In a steering servo, a potentiometer reads the angle of the output gear. This piece turns the potentiometer's shaft with the gear.

- It must pass on rotation without play; any slack becomes a steering error.
- It sits in a slot in the gear's underside, 5.2 mm long overall and 3.8 wide, with full round ends and 1.8 deep. It must stay in place there.
- The shaft enters on the slot's centre. It is 2.0 mm across with two flats 1.3 apart, and passes through the full 1.8.
- The shaft is pushed in blind during assembly.
- Load: only the potentiometer's own friction, over ±95° of travel.
- Greased surroundings, -10 to 50 °C.
- 50,000 a year.

Zero play means a light squeeze on both neighbours. With only 0.05 mm of clearance, flats 1.5 mm wide could rock by 0.05 / 1.5, about 1.9° each way. Acetal is springy enough to stay tight, and the part moulds in a simple two-part tool.

The round ends are 0.06 mm larger than the slot and hold the piece in the gear. The long sides are cut flat to 2.8 mm, 0.5 clear of the slot's walls. Each side is then a beam about 0.8 mm thick that can give as the shaft enters. The gate also sits on a flat side, where its mark touches nothing.

The opening is 2.6 × 1.25 mm, so it grips only the flats, 0.05 tight. Chamfers of 0.3 at both mouths guide the blind shaft. The piece is alike either way up, so it cannot be fitted wrongly.

The part in build123d (millimetres):

```python
"""Coupler. Alike either way up."""

from build123d import *

ROOT_R = 0.3
LEAD_IN = 0.3
BREAK = 0.1
DRIVE_SLOT_L = 5.2
DRIVE_SLOT_W = 3.8
DRIVE_SLOT_DEPTH = 1.8
COUPLER_W, COUPLER_GRIP, JAW_L, JAW_GRIP = 2.8, 0.06, 2.6, 0.05
POT_FLATS = 1.3
ON_BASE = (Align.CENTER, Align.CENTER, Align.MIN)

with BuildPart() as coupler:
    with BuildSketch():
        SlotOverall(DRIVE_SLOT_L + COUPLER_GRIP, DRIVE_SLOT_W + COUPLER_GRIP)
    extrude(amount=DRIVE_SLOT_DEPTH)
    chamfer(coupler.edges().filter_by(Plane.XY), LEAD_IN)
    # flat sides, which stand clear of the slot: they can give, and one has room for the gate
    Box(2 * DRIVE_SLOT_L, COUPLER_W, DRIVE_SLOT_DEPTH, align=ON_BASE, mode=Mode.INTERSECT)
    # jaws, with a lead-in at both mouths
    with BuildSketch():
        RectangleRounded(JAW_L, POT_FLATS - JAW_GRIP, ROOT_R + BREAK)
    extrude(amount=DRIVE_SLOT_DEPTH, mode=Mode.SUBTRACT)
    chamfer([edge for face in coupler.faces().filter_by(Plane.XY) for edge in face.inner_wires()[0].edges()], LEAD_IN)

result = coupler.part
```
